- Job: hold two rear bearings and their spacer on a motor spindle's shaft, and give a place to trim the balance of the finished rotor.
- Datum: rear face of the last bearing. Its inner ring is 20 mm in the bore and 26 mm across the land. The outer ring starts at 26.6 mm, lies flush with it and does not turn.
- Shaft: M20x1 thread from 2 to 21 mm behind the datum, with a relief before it.
- A fixed sensor carrier, fitted later, surrounds the nut with a 32 mm bore from 0.7 mm behind the datum.
- Speed 24,000 rpm with frequent starts and stops; it must not work loose.
- Dry, enclosed space. 1,500 are needed a year.

A plain 30 mm face would rub on the standing outer ring, so the first millimetre is turned down to 25 mm and touches only the inner ring. The rest is 30 mm across, 1 mm clear of the carrier all round. At 9 mm long the nut engages 7 mm of the shaft's thread.

It is turned from 42CrMo4 bar and blackened, which is enough in a dry space. Thread and clamping face are cut in one chucking, because a face out of square would bend the shaft. Two flats, 27 mm apart on the rear half, take a spanner before the carrier goes on.

Six radial M3 holes ring the nut, 5 mm from its front. Two opposite ones take brass screws that press on the shaft's thread and lock the nut without bruising it. The other four take trim weights for the last balance.

CAD program (build123d, mm):

```python
"""Rear locknut."""

from math import cos, radians, sin
from build123d import *

EDGE = 0.3
M3 = (3, 0.5)
TAIL_THREAD = (20, 1)
REAR_COLLAR_D = 25
LOCKNUT_D, LOCKNUT_L, LOCKNUT_FLATS = 30, 9, 27
LOCKS = (90, -90)
LOCK_AT = 5
LOCK_DEPTH = 8
TRIMS = (45, 135, -135, -45)  # tapped holes in the rear nut for the last trim of the balance


def section(*points):
    """Half section through the axis, from (diameter, z) corners."""
    with BuildSketch(Plane.XZ) as sketch:
        Polygon(*[(d / 2, z) for d, z in points], align=None)
    return sketch.sketch


def turned(*rows, mode=Mode.ADD):
    """Revolves rows of (diameter, z) or (diameter, from, to)."""
    points = [(d, z) for d, *places in rows for z in places]
    revolve(section((0, points[0][1]), *points, (0, points[-1][1])), Axis.Z, mode=mode)


def bored(*rows):
    turned(*rows, mode=Mode.SUBTRACT)


def rims(builder, *corners):
    """The circular edges at these (diameter, z) corners."""
    circles = builder.edges().filter_by(GeomType.CIRCLE)
    return [e for e in circles for d, z in corners if abs(2 * e.radius - d) + (e.arc_center - (0, 0, z)).length < 1e-3]


def polar(circle, angles):
    return [(circle / 2 * cos(radians(a)), circle / 2 * sin(radians(a))) for a in angles]


def radial(radius, angles, z):
    return [Plane((x, y, z), x_dir=(0, 0, 1), z_dir=(-x, -y, 0)) for x, y in polar(2 * radius, angles)]


def drilled(mouths, d, depth):
    with Locations(*mouths):
        Cylinder(d / 2, depth, align=(Align.CENTER, Align.CENTER, Align.MIN), mode=Mode.SUBTRACT)


def flats(across, start, end):
    with Locations(*[(side * across, 0, (start + end) / 2) for side in (1, -1)]):
        Box(across, 2 * across, end - start, mode=Mode.SUBTRACT)


with BuildPart() as p:
    turned((REAR_COLLAR_D, 0, 1), (LOCKNUT_D, 1, LOCKNUT_L))
    bored((TAIL_THREAD[0], 0, LOCKNUT_L))
    chamfer(rims(p, (LOCKNUT_D, 1), (LOCKNUT_D, LOCKNUT_L)), EDGE)
    flats(LOCKNUT_FLATS, LOCKNUT_L / 2, LOCKNUT_L)
    drilled(radial(LOCKNUT_D / 2, LOCKS + TRIMS, LOCK_AT), M3[0], LOCK_DEPTH)

result = p.part
```
